Job: scrape dirt off a hardened vee rail before it reaches a guide roller. One sits wherever a rail passes an edge of the carriage plate, which makes 960 a year.

Use two axes. x starts at the plate's face and points toward the rail; y starts at the rail's inner edge and points outward. The plate is 30 mm thick, from x = -30 to 0, and your part lies on its edge, which has four M5 threads, at x = -22 and -8 and y = 6 and 28. The rail fills x = 2 to 22. Its sides are straight up to y = 25, then slope in at 45° to a flat tip at y = 33. Keep clear of what lies behind the rail: its seat reaches y = 24 from x = 22 on, and the beam reaches y = 30 from x = 28 on.

The rail runs past at up to 2.5 m/s, lightly oiled. The wiper must never score it, even if a knock pushes them together. Forces are small.

Touching the rail now and then is likely, so the wiper has to be the softer partner: brass C260 sheet, 4 mm thick. The shape is flat, and laser cutting gives it in one step.

The working edge is a 90° notch with its apex at x = 12, y = 35.5. That is 0.5 mm outside the point where the rail's flanks would meet, so the gap square to each flank is 0.35 mm. It stops grit and chips but doesn't rub. Fine dust will pass. The far side of the notch opens out near the rail's outer corner, so the last 3 mm of that flank are scraped less closely: the gap grows to 2.5 mm at the corner.

Beside the rail, the edge at x = 1 keeps 1 mm from the rail's side face. The mounting part covers the plate's edge from x = -29, with four 5.5 mm holes for M5 screws. An arm also reaches on to x = 35, 3 mm clear of the beam.

CAD program (build123d, mm):

```python
"""Wiper. x runs from the plate's face toward the rail, y from the rail's inner edge."""

from typing import NamedTuple
from build123d import *

WAYS = {"+X": (1, 0, 0), "-X": (-1, 0, 0), "+Y": (0, 1, 0), "-Y": (0, -1, 0), "+Z": (0, 0, 1), "-Z": (0, 0, -1)}
PITCH = {3: 0.5, 4: 0.7, 5: 0.8, 6: 1, 8: 1.25, 10: 1.5, 12: 1.75, 16: 2, 20: 2.5, 24: 3}
CORE = {3: 2.5, 4: 3.3, 5: 4.2, 6: 5, 8: 6.8, 10: 8.5, 12: 10.2, 16: 14, 20: 17.5, 24: 21}
CLEARANCE = {3: 3.4, 4: 4.5, 5: 5.5, 6: 6.6, 8: 9, 10: 11, 12: 13.5, 20: 22}
COUNTERBORE = {4: 8, 5: 10, 6: 11, 8: 14, 10: 18}
LEAD_IN = 0.5  # chamfer on bores, spigots and shaft ends
HIGH = (Align.CENTER, Align.CENTER, Align.MAX)
CUT = Mode.SUBTRACT


class Holes(NamedTuple):
    """Like holes: their kind (drill, tap, seat or recess), the side they are made from, and their mouths."""
    kind: str
    way: object
    at: list
    d: float
    depth: float
    through: bool = False
    screw: int = 0
    sunk: float = 0

    @property
    def out(self):
        return Vector(WAYS.get(self.way, self.way)).normalized()

    @property
    def core_depth(self):
        return self.depth + 2 * PITCH[self.d]


def cleared(way, at, size, depth, sunk=0):
    return Holes("drill", way, at, CLEARANCE[size], depth, True, size, sunk)


def drill(*tables):
    """Cuts the holes into the part being built."""
    for h in tables:
        with Locations(*[Plane(p, z_dir=h.out).location for p in h.at]):
            Cylinder(h.d / 2, h.depth, align=HIGH, mode=CUT)
            if h.kind == "tap" and not h.through:
                Cylinder(CORE[h.d] / 2, h.core_depth, align=HIGH, mode=CUT)
            if h.sunk:
                Cylinder(COUNTERBORE[h.screw] / 2, h.sunk, align=HIGH, mode=CUT)
            if h.kind == "seat":
                Cone(h.d / 2 - LEAD_IN, h.d / 2 + LEAD_IN, 2 * LEAD_IN, align=HIGH, mode=CUT)


def outline(corners, radius=0):
    with BuildSketch() as s:
        Polygon(*corners, align=None)
        if radius:
            fillet(s.vertices(), radius)
    return s.sketch


def prism(sketch, axis, span, mode=Mode.ADD):
    """Extrudes a sketch along an axis. The sketch lies in (y, z) for X, (x, z) for Y and (x, y) for Z."""
    plane = {"X": Plane.YZ.offset(span[0]), "Y": Plane.XZ.offset(-span[0]), "Z": Plane.XY.offset(span[0])}[axis]
    extrude(plane * sketch, span[1] - span[0], dir=WAYS["+" + axis], mode=mode)


RAIL_T = 20
RAIL_FLAT = 25
RAIL_TIP = 33
RAIL_APEX = RAIL_FLAT + RAIL_T / 2  # the flanks meet at 90 degrees
CARRIAGE_T, RAIL_GAP = 30, 2
WIPER_T, WIPER_GAP, WIPER_H, WIPER_REACH = 4, 0.5, (-3, 47), 35
WIPER_HOLES = cleared("+Z", [(x, y, WIPER_T) for x in (-22, -8) for y in (6, 28)], 5, WIPER_T)

apex, side = (RAIL_GAP + RAIL_T / 2, RAIL_APEX + WIPER_GAP), RAIL_T / 2 + 1
vee = [(apex[0] - side, apex[1] - side), apex, (apex[0] + 8, apex[1] - 8), (apex[0] + side + 1, apex[1] - 8), (apex[0] + side + 1, RAIL_TIP)]
with BuildPart() as p:
    prism(outline([(1 - CARRIAGE_T, WIPER_H[0]), (vee[0][0], WIPER_H[0]), *vee, (WIPER_REACH, RAIL_TIP), (WIPER_REACH, WIPER_H[1] - 4),
                   (WIPER_REACH - 4, WIPER_H[1]), (1 - CARRIAGE_T, WIPER_H[1])]), "Z", (0, WIPER_T))
    drill(WIPER_HOLES)

result = p.part
```
